On the hydraulic block of a lift table, a small rocker turns a cable's pull into a push on the release valve. Two identical cheeks, one on each side of the rocker, carry its pivot and the block that the cable's sheath pushes against.

- Datum: the corner between the hydraulic block's side face and its rear face. "Out" is away from the side face, "ahead" is along it. The side face is 66 mm long.
- Rocker pivot: a 6 mm slotted pin, held tight in the cheeks, 14 mm out and 56 mm ahead.
- Sheath block: 34 to 54 mm out, 0 to 28 mm ahead, 12 mm thick. It sets the gap between the cheeks.
- The wire runs 44 mm out. Its nipple is crimped on at the front of the rocker's arm, 62 mm ahead, and a tool must reach it.
- Loads: 200 N from the cable, 410 N from the valve.
- Dry indoor use; 4,000 cheeks a year.

Pivot and sheath block must keep their distance, or cable travel is lost. Each cheek therefore carries both in one flat plate, laser-cut from 4 mm S235 and welded to the hydraulic block.

Its root runs along the full 66 mm of the side face. The loads are light: the pin carries about 460 N, or 230 N a cheek, which is 230 / (6 x 4) = 10 MPa in the hole.

The plate reaches 58 mm out, 4 mm past the sheath block, which leaves a ledge for the weld. From the block's front corner the edge slants back toward the pivot. On the line of the wire the cheek ends 43 mm ahead, so the rocker's arm and the nipple stand free for the crimping tool. A square corner there would cover them.

At the pivot, 7 mm of metal remain ahead of the hole. The 6 mm hole is drilled through both cheeks after welding, because the slotted pin has to fit tightly in both and the rocker has to sit square. Corners are rounded to 2 mm, and the cheeks are powder coated with the block.

CAD program (FreeCAD, mm):

```python
"""Rocker cheek. The origin is the rocker pivot, 14 out and 56 ahead of the datum corner; x points out, y ahead."""

import FreeCAD as App
import Part
from FreeCAD import Vector

STRIP = 4
ROLL_PIN = 6
BOSS = (20, 12)
CABLE_BOSS_L = 28
BLOCK_W = 100
BLOCK_L = 66
ROCKER_AT = (64, 56)
ROCKER_ARM = 30
SIDE = BLOCK_W / 2


def plate(outline, thickness, radius, holes=()):
    """A flat piece about its middle plane; holes are (x, y, diameter)."""
    points = [Vector(x, y, -thickness / 2) for x, y in outline]
    face = Part.Face(Part.makePolygon(points + points[:1]))
    piece = face.extrude(Vector(0, 0, thickness))
    corners = [e for e in piece.Edges if e.BoundBox.ZLength > thickness / 2]
    piece = piece.makeFillet(radius, corners)
    for x, y, d in holes:
        piece = piece.cut(Part.makeCylinder(d / 2, thickness, Vector(x, y, -thickness / 2)))
    return piece


root, rear, out = SIDE - ROCKER_AT[0], -ROCKER_AT[1], ROCKER_ARM + BOSS[0] / 2 + STRIP
front = BLOCK_L + rear

outline = [(root, rear), (out, rear), (out, rear + CABLE_BOSS_L), (8, front), (root, front)]
result = plate(outline, STRIP, 2, [(0, 0, ROLL_PIN)])
Part.show(result)
```
